A rover's chassis box hangs on one cross axle, on which the suspension arms swing. Measure x from the middle of the box.

1. Mounts in the box's walls, bored for a 35 mm axle, hold it at x ±186 to ±234. Each has an M4 screw from above at ±193.
2. The arms' bushes, also for 35 mm, run out to ±336.
3. A 12 mm wide retaining collar follows on each side. It locks with two opposite screw points, 4 mm thick and 3 mm long, at ±342.3.
4. Three 9 mm wheel leads a side come down from inside the box near x ±130 and leave at the axle's ends. Nothing may stand in their way. Each lead's plug, 9 × 16 mm and 11 mm high over its 4 mm wide latch, goes through with it, and a split rubber bush then lines each end of the bore.
5. Worst load: 1.1 kN upward on one side's wheels, at x = 395, with the wall at 220. The arms' bushes pass it to the axle, moment and all.
6. Dust. One axle a year.

The leads decide that the axle is hollow. A 35 × 4 mm tube leaves a 27 mm bore, and three 9 mm leads need 19.4 mm. The last plug passes over the other two leads: they fill the lowest 10.2 mm of the bore, and the plug's body comes to 19.2 mm, where the bore is still 24 mm wide. Its latch comes to 21.2 mm, where the bore is 22 mm wide. The 4 mm wall also swallows the collars' 3 mm screw points and gives the M4 screws over five threads.

6061-T6 tube is sawn to 700.6 mm, 2 mm proud of each collar. A slot of 84 × 23 mm in the top wall on each side lets the leads in with a gentle bend.

The slots are the weakest sections, with about 1.1 cm³ of section modulus left. The load gives 1,100 N × 0.175 m = 193 Nm at the wall and no more at the slots, or about 170 MPa. The alloy yields at 240 MPa, so the axle holds with a factor of 1.4. The collars' 4.1 mm holes go through top and bottom walls and are spotted through the collars, so end play is set at assembly.

The model, in FreeCAD:

```python
"""Main axle. Runs through the box; the wheels' cables enter by the slots and leave by its ends."""

import FreeCAD as App
import Part
from FreeCAD import Vector

LEG_X = 285
AXLE_D = 35
AXLE_WALL = 4
AXLE_SLOT_X, AXLE_SLOT = 130, (84, 23)
FRONT_W = 80
MAIN_BUSH = (AXLE_D, 39, 14, 47, 2)
BOSS_OUT = 9
END_PLAY = 0.3
COLLAR_W = 12
AXLE_PROUD = 2
DOG = (4, 3)
PIVOT_REACH = FRONT_W / 2 + BOSS_OUT + MAIN_BUSH[4] + END_PLAY
COLLAR_X = LEG_X + PIVOT_REACH + COLLAR_W / 2
AXLE_HALF = COLLAR_X + COLLAR_W / 2 + AXLE_PROUD
SIDE_X = 220
MOUNT_SPIGOT_L = 34


def slot(x, length, width, height):
    """An upright slot with round ends, centred on x, from the axis up."""
    r = width / 2
    a = length / 2 - r
    outline = Part.Wire([
        Part.LineSegment(Vector(x - a, -r, 0), Vector(x + a, -r, 0)).toShape(),
        Part.Arc(Vector(x + a, -r, 0), Vector(x + a + r, 0, 0), Vector(x + a, r, 0)).toShape(),
        Part.LineSegment(Vector(x + a, r, 0), Vector(x - a, r, 0)).toShape(),
        Part.Arc(Vector(x - a, r, 0), Vector(x - a - r, 0, 0), Vector(x - a, -r, 0)).toShape(),
    ])
    return Part.Face(outline).extrude(Vector(0, 0, height))


AXLE_SCREW_X = SIDE_X - MOUNT_SPIGOT_L + 7

start = Vector(-AXLE_HALF, 0, 0)
along = Vector(1, 0, 0)
part = Part.makeCylinder(AXLE_D / 2, 2 * AXLE_HALF, start, along)
part = part.cut(Part.makeCylinder(AXLE_D / 2 - AXLE_WALL, 2 * AXLE_HALF, start, along))

for side in (1, -1):
    part = part.cut(slot(side * AXLE_SLOT_X, *AXLE_SLOT, AXLE_D))
    # M4 thread, through the upper wall only
    part = part.cut(Part.makeCylinder(4 / 2, AXLE_D, Vector(side * AXLE_SCREW_X, 0, 0)))
    # spotted through the collars, with the arms' end play set
    part = part.cut(Part.makeCylinder((DOG[0] + 0.1) / 2, 2 * AXLE_D, Vector(side * COLLAR_X, 0, -AXLE_D)))

result = part
Part.show(result)
```
